Please design the plate that joins the four drives of a small classroom robot and carries its load. Datum: centre of the wheelbase, x forwards, y left.

- Four motor brackets bolt on from below, each with four M3 screws: 30 mm apart along x and 24 along y, centred at x ±70, y ±70.
- The 65 mm wheels are centred at x ±70 and begin at y ±97. Their tops stand higher than the plate, so keep inside them.
- A controller sits on M3 spacers, 49 mm apart along x and 58 along y, about the datum.
- Leads from four motors come up from below.

Leave a flat top of at least 150 x 80 mm. It carries 3 kg. At worst one wheel pushes up with 20 N at y 112, and sideways with 10 N at the floor, 60 mm below the plate. Head-on knocks should reach the plate before the front wheels. Every gram counts. Indoor use; 2,000 a year.

The plate needs many openings and no height, so it is a flat blank, laser-cut without a tool and anodised black. In 1.9 mm aluminium 5052 the worst bending is at the inner screws of a front arm: 20 N × 54 mm + 10 N × 60 mm over about 41 mm of metal gives 68 MPa, well within the alloy.

The arms end at y ±94, 3 mm short of the wheels. The front edge bows out to x 114, 11.5 mm ahead of the wheels, and takes the first knock. Between the arms the sides are cut in to a 90 mm waist, which saves about 40 g and still leaves 184 x 90 mm of flat top.

The bracket screws pass through the ends of 3.4 mm slots. Leads rise through holes of 14.5 and 12 mm and two cross slots. An arrow-shaped opening shows which end is the front. Corners are rounded to 4 mm for hands.

CAD program (CadQuery, mm):

```python
"""Deck."""

import math

import cadquery as cq

WHEELBASE = 140
SHEET = 1.9  # deck and brackets, the stock gauge for 2 mm
DECK_LENGTH = 195  # on the centre line
NOSE_X = 114
DECK_HALF_W = 94
ARM_END_X = 93.5
ARM_CLIP = 9  # clipped outer corner of each arm
ARM_INNER_X = 47
ARM_SHOULDER_Y = 60  # where the arcs of nose and tail meet the arms
WAIST_HALF_W = 45
WAIST_FRONT_X, WAIST_REAR_X = 39.5, -32
DECK_CORNER_R = 4
CROSS_SLOT = 86, 4.4
CROSS_SLOT_X = 95.5, -70
CROSS_SLOT_R = 1.2
LEAD_HOLES = (0, 14.5), (-55, 12)  # x, diameter
SPACER_HOLE = 3.2
SPACER_PAIRS = (39.5, 41), (-39.5, 41), (27.5, 41), (-27.5, 41), (24.5, 29), (-24.5, 29), (58.5, 89)  # on both sides
SPACER_SINGLES = ((-11, 24), (-12, -24), (39.5, 8.5), (40, -19.5), (-31.5, 24), (-27.5, -11.5), (-10.5, -4),
                  (15, 0), (35, 0), (33, 9), (33, 24.5), (43, 23.5), (38.5, -11.5))
ARROW_TIP_X, ARROW_ROOT_X, ARROW_TAIL_X, ARROW_STEM = 77.5, 65, 50, 4
ARROW_BARB = 52.5, 15.5
ARROW_OUTER, ARROW_INNER = (66.5, 12), (60.5, 10.5)  # points on the barb's two arcs
ARROW_R = 0.5
BOLTS_Y = 70  # middle of each bracket's four screws
BOLTS_ALONG, BOLTS_ACROSS = 30, 24
ARM_SLOT_W = 3.4
ARM_SLOTS = (((-1, 11), (-2.2, 19)), ((8, -7), (10.5, -1)),  # front left arm, from its middle; each is repeated half a turn on
             ((BOLTS_ALONG / 2, -BOLTS_ACROSS / 2), (19, -3)), ((BOLTS_ALONG / 2, BOLTS_ACROSS / 2), (8, 7)))

tail_x = NOSE_X - DECK_LENGTH
side = [(ARM_END_X, ARM_SHOULDER_Y), (ARM_END_X, DECK_HALF_W - ARM_CLIP), (ARM_END_X - ARM_CLIP, DECK_HALF_W),
        (ARM_INNER_X, DECK_HALF_W), (WAIST_FRONT_X, WAIST_HALF_W), (WAIST_REAR_X, WAIST_HALF_W),
        (-ARM_INNER_X, DECK_HALF_W), (ARM_CLIP - ARM_END_X, DECK_HALF_W),
        (-ARM_END_X, DECK_HALF_W - ARM_CLIP), (-ARM_END_X, ARM_SHOULDER_Y)]
deck = (
    cq.Workplane("XY")
    .polyline(side)
    .threePointArc((tail_x, 0), (-ARM_END_X, -ARM_SHOULDER_Y))
    .polyline([(x, -y) for x, y in reversed(side)])
    .threePointArc((NOSE_X, 0), (ARM_END_X, ARM_SHOULDER_Y))
    .close()
    .extrude(SHEET)
    .edges("|Z")
    .fillet(DECK_CORNER_R)
)

# ways for the leads
cross_slots = (
    cq.Workplane("XY")
    .pushPoints([(x, 0) for x in CROSS_SLOT_X])
    .rect(CROSS_SLOT[1], CROSS_SLOT[0])
    .extrude(SHEET)
    .edges("|Z")
    .fillet(CROSS_SLOT_R)
)
deck = deck.cut(cross_slots)
for x, d in LEAD_HOLES:
    deck = deck.pushPoints([(x, 0)]).circle(d / 2).cutThruAll()

# points forward
arrow = (
    cq.Workplane("XY")
    .moveTo(ARROW_TIP_X, 0)
    .threePointArc(ARROW_OUTER, ARROW_BARB)
    .threePointArc(ARROW_INNER, (ARROW_ROOT_X, ARROW_STEM / 2))
    .lineTo(ARROW_TAIL_X, ARROW_STEM / 2)
    .lineTo(ARROW_TAIL_X, 0)
    .mirrorX()
    .extrude(SHEET)
    .edges("|Z")
    .edges(">Y or <Y")
    .fillet(ARROW_R)
)
deck = deck.cut(arrow)

# slots that take several kinds of bracket
arm_slots = cq.Workplane("XY", origin=(WHEELBASE / 2, BOLTS_Y, 0)).circle(SPACER_HOLE / 2).extrude(SHEET)
for (x1, y1), (x2, y2) in ARM_SLOTS:
    x, y = (x1 + x2) / 2, (y1 + y2) / 2
    length = math.hypot(x2 - x1, y2 - y1) + ARM_SLOT_W
    angle = math.degrees(math.atan2(y2 - y1, x2 - x1))
    arm_slots = arm_slots.pushPoints([(x, y), (-x, -y)]).slot2D(length, ARM_SLOT_W, angle).extrude(SHEET)
arm_slots = arm_slots.mirror("XZ", union=True).mirror("YZ", union=True)
deck = deck.cut(arm_slots)

# for the M3 spacers of the user's boards
deck = (
    deck.pushPoints([*SPACER_SINGLES, *[(x, s * y) for x, y in SPACER_PAIRS for s in (1, -1)]])
    .circle(SPACER_HOLE / 2)
    .cutThruAll()
)

result = deck
```
